- What it does: carries two upright rods under a frame tube. A rake or brush slides up and down on one of them, in bushes; the other carries a spring and passes the tool freely. The tool's second guide rod hangs from another such plate, near the tube's other end.
- Frame tube: 40 mm square, steel, horizontal. The part sits against its underside, and the tube's centre line is the datum.
- Rods: one 42 ahead of the centre line and one 42 behind. Each has an M12 stud 24 long, above a hexagon collar 24 across flats that seats from below.
- The tool's bushes leave only 0.3 mm of play on its two guide rods, so the rods must stand parallel although the frame is welded.
- The next tube, with the same equipment, is 145 away.
- Side rail: also 40 mm square and at the tube's height, it closes the tube's end. Its face is 17 from the rods' centres at a rake, and 37 at the brush.
- Load: 180 N horizontal at the tool's tips, 190 below the rods' seats, all taken by one rod (three times a tool's normal drag).
- 360 a year; outdoors, in wet grit.

Welding pulls a frame by more than the 0.3 mm that the bushes allow. The part is therefore a plain S235 blank, laser-cut and welded on first. Only then are its two 12.5 mm holes drilled and their undersides spot-faced, 30 across and 0.5 deep. Each collar, 27.7 over its corners, seats wholly on a fresh face. The faces are masked when the frame is powder-coated. That leaves a bare rim round each collar, 1 to 3 mm wide, which would rust in the wet grit. So once the rod is tight, and before spring or tool goes on, the rim is degreased and brushed with zinc-rich paint, up onto the collar's edge.

The blank is 36 x 120 x 8. Its width leaves 3 mm beside each spot face. Its length puts 18 mm beyond each rod's centre and leaves 25 mm to the plates of the next tube. At a rake, a straight edge would reach 1 mm under the side rail and lie on the weld between tube and rail, which would have to be ground flush first. Each long edge therefore has a notch, 6 deep and 50 long. It stays 5 mm clear of the rail's face and runs 5 mm past the tube on both sides, which leaves room for the bead. Only the plate's ends still reach under the rail, where there is no weld. With both edges notched, the plate cannot be welded on the wrong way round.

The load bends the plate with 180 x 190 = 34 N m beside the collar. There, 36 x 7.5 mm gives 337 mm³ and 101 MPa, under half of the steel's yield. Between the notches, 24 x 8 mm gives 256 mm³ and 134 MPa, under 60% of it. The nuts, 18 across flats, go on top, beside the tube, with more than 11 mm for a socket's wall. Toward the side rail a rake's nuts leave only 17 - 10.4 = 6.6 mm, which still passes a common socket.

CAD program (CadQuery, mm):

```python
"""Rod plate. Drilled and spot-faced after welding, so that the rods stand parallel.

z = 0 is its underside, 28 below the frame tube's centre line; x runs along the tube.
"""

import cadquery as cq

ROD_Y = 42
ROD_HOLE = 12.5
ROD_PLATE, SPOT_FACE = (36, 120, 8), (30, 0.5)
WELD_NOTCH = (6, 50)  # depth and length; it clears the weld between tube and side rail
UP = (True, True, False)

rods = [(0, -ROD_Y), (0, ROD_Y)]

notches = (
    cq.Workplane("XY")
    .pushPoints([(-ROD_PLATE[0] / 2, 0), (ROD_PLATE[0] / 2, 0)])
    .box(2 * WELD_NOTCH[0], WELD_NOTCH[1], ROD_PLATE[2], centered=UP)
    .edges("|Z")
    .fillet(3)
)

result = (
    cq.Workplane("XY")
    .box(*ROD_PLATE, centered=UP)
    .edges("|Z")
    .fillet(6)
    .pushPoints(rods)
    .circle(ROD_HOLE / 2)
    .cutBlind(ROD_PLATE[2])
    .cut(notches)
    .pushPoints(rods)
    .circle(SPOT_FACE[0] / 2)
    .cutBlind(SPOT_FACE[1])  # its rim is painted once the rod is tight
)
```
